Each end of a conveyor roller turns in a sealed bearing, 10 × 26 × 8 mm, whose axis must lie 40 mm above a 20 mm wide slotted rail. This part holds the bearing there and has to slide along the rail when the belt is tensioned; the slot takes M5 screws from above. From the roller's side, a shaft collar of 14.5 mm diameter reaches through to the bearing's inner ring. Belt tension and the motor's peak torque together pull along the rail with up to 200 N, taken at the axis. The roller turns at 50 rpm in a dry room. A machine has eight, and one machine is built a year.

The pull acts 40 mm above the rail and tries to tip the block, so it gets a long foot. With the screws 59 mm apart, the tipping adds about 200 × 40 / 59 = 140 N to one of them, which an M5 carries easily.

It is milled from 6061, 14 mm thick, so that it stands within the rail's width. The seat is bored to 25.98 mm, 8 mm deep, for a light press. Behind it a 22 mm hole leaves a 2 mm lip for the outer ring and passes the collar. At least 8 mm of metal surrounds the seat.

The foot is 72 mm long and 15 high; the body is 42 wide and 62 high, with its top corners cut off at 4 mm. The inside corners keep a 3.5 mm cutter radius, which just clears the heads of the M5 cap screws.

CAD program (FreeCAD, mm):

```python
"""Bearing block, drawn lying on its roller side (z = 0): y is the height above the rail, and the bearing goes in from +z."""

import FreeCAD as App
import Part
from FreeCAD import Vector

CLEAR = {3: 3.4, 4: 4.5, 5: 5.5, 6: 6.6, 8: 8.4}  # ISO 273 clearance holes
ROLLER_BEARING = (10, 26, 8, 15.1)  # 6000-2RS: bore, outside, width, inner ring
LEAD_IN = 0.5
BEARING_FIT = 0.02  # N7 seats of the roller bearings
BLOCK_W, BLOCK_H, BLOCK_T, BLOCK_AXIS, BLOCK_CHAMFER, BLOCK_HOLE = 42, 62, 14, 40, 4, 22
FOOT_L, FOOT_H, FOOT_HOLES, MILL_R = 72, 15, 59, 3.5
Y = Vector(0, 1, 0)


def bore(d, z0, z1):
    return Part.makeCylinder(d / 2, z1 - z0, Vector(0, BLOCK_AXIS, z0))


def side_hole(d, depth, start, into):
    return Part.makeCylinder(d / 2, depth, start, into)


_, seat, width, _ = ROLLER_BEARING
right = [
    (FOOT_L / 2, 0),
    (FOOT_L / 2, FOOT_H),
    (BLOCK_W / 2, FOOT_H),
    (BLOCK_W / 2, BLOCK_H - BLOCK_CHAMFER),
    (BLOCK_W / 2 - BLOCK_CHAMFER, BLOCK_H),
]
points = [Vector(x, y, 0) for x, y in right] + [Vector(-x, y, 0) for x, y in reversed(right)]
outline = Part.Face(Part.makePolygon(points + points[:1]))
part = outline.extrude(Vector(0, 0, BLOCK_T))

corners = [
    e for e in part.Edges
    if abs(abs(e.CenterOfMass.x) - BLOCK_W / 2) < 1e-4
    and abs(e.CenterOfMass.y - FOOT_H) < 1e-4
    and abs(e.CenterOfMass.z - BLOCK_T / 2) < 1e-4
]
part = part.makeFillet(MILL_R, corners)

seat_d = seat - BEARING_FIT
part = part.cut(bore(BLOCK_HOLE, 0, BLOCK_T))
part = part.cut(bore(seat_d, BLOCK_T - width, BLOCK_T))
part = part.cut(Part.makeCone(seat_d / 2, seat_d / 2 + LEAD_IN, LEAD_IN,
                              Vector(0, BLOCK_AXIS, BLOCK_T - LEAD_IN)))
for s in (-1, 1):
    part = part.cut(side_hole(CLEAR[5], FOOT_H, Vector(s * FOOT_HOLES / 2, 0, BLOCK_T / 2), Y))

result = part.removeSplitter()
Part.show(result)
```
